- Ends a feed beater's tube and carries its shaft stub.
- Datum: the beater's axis and the tube's end face.
- The tube is mild steel, bore 162 mm, wall 3 mm; the disc is welded into it.
- The stub's flange, 84 mm across and 12 mm thick, sits against the disc's outer face. It has four 9 mm holes on a 62 mm circle. Its spigot, 24.96 mm across and 10 mm long, enters the disc and centres it.
- The stubs at the two ends must share one axis, and must be replaceable with the beater in the hopper. Nobody can reach inside the tube.
- 200 rpm, peak torque 110 N m, frequent jolts.
- Four per wagon, 600 a year.

With the tube closed, there is no holding a nut inside, so the disc itself must carry the threads. That sets its thickness: 12 mm gives an M8 screw one and a half diameters of thread, and more than covers the 10 mm spigot.

It is laser-cut from S235, which welds to the mild-steel tube without trouble. The outside is 161.6 mm, 0.2 mm a side smaller than the bore, so it slips in flush with the tube's end.

Four M8 threads sit on the 62 mm circle. At 110 N m each would see 110 / (4 × 0.031) = 890 N if friction under the flange carried nothing.

Welding pulls the disc, so the centre hole is bored to 25 mm only afterwards, with both ends in one line; a reamer would follow the pulled hole. In the same setting the outer face is skimmed square to the bore where the flange sits, since a tilted face would tilt the stub. The spigot then has 0.04 mm of play, and a new stub runs true without adjustment.

CAD program (FreeCAD, mm):

```python
"""Beater disc."""

import math

import FreeCAD as App
import Part
from FreeCAD import Vector

BEATER_TUBE_D = 168
BEATER_TUBE_T = 3
END_DISC_T = 12
FLANGE_PCD = 62
SPIGOT_D = 25


def sin(a): return math.sin(math.radians(a))


def cos(a): return math.cos(math.radians(a))


def polar(r, a, centre=(0, 0)):
    return centre[0] + r * cos(a), centre[1] + r * sin(a)


def rod(place, d, length):
    return Part.makeCylinder(d / 2, length, place)


def holes(places, d, depth=20):
    """Holes that reach depth to both sides of each place."""
    return [rod(p - Vector(0, 0, depth), d, 2 * depth) for p in places]


def circle_of(count, pcd, start=0):
    return [Vector(*polar(pcd / 2, start + k * 360 / count), 0) for k in range(count)]


HERE = [Vector(0, 0, 0)]

disc = rod(Vector(0, 0, -END_DISC_T), BEATER_TUBE_D - 2 * BEATER_TUBE_T - 0.4, END_DISC_T)
disc = disc.cut(holes(HERE, SPIGOT_D) + holes(circle_of(4, FLANGE_PCD, 45), 8))

result = disc
Part.show(result)
```
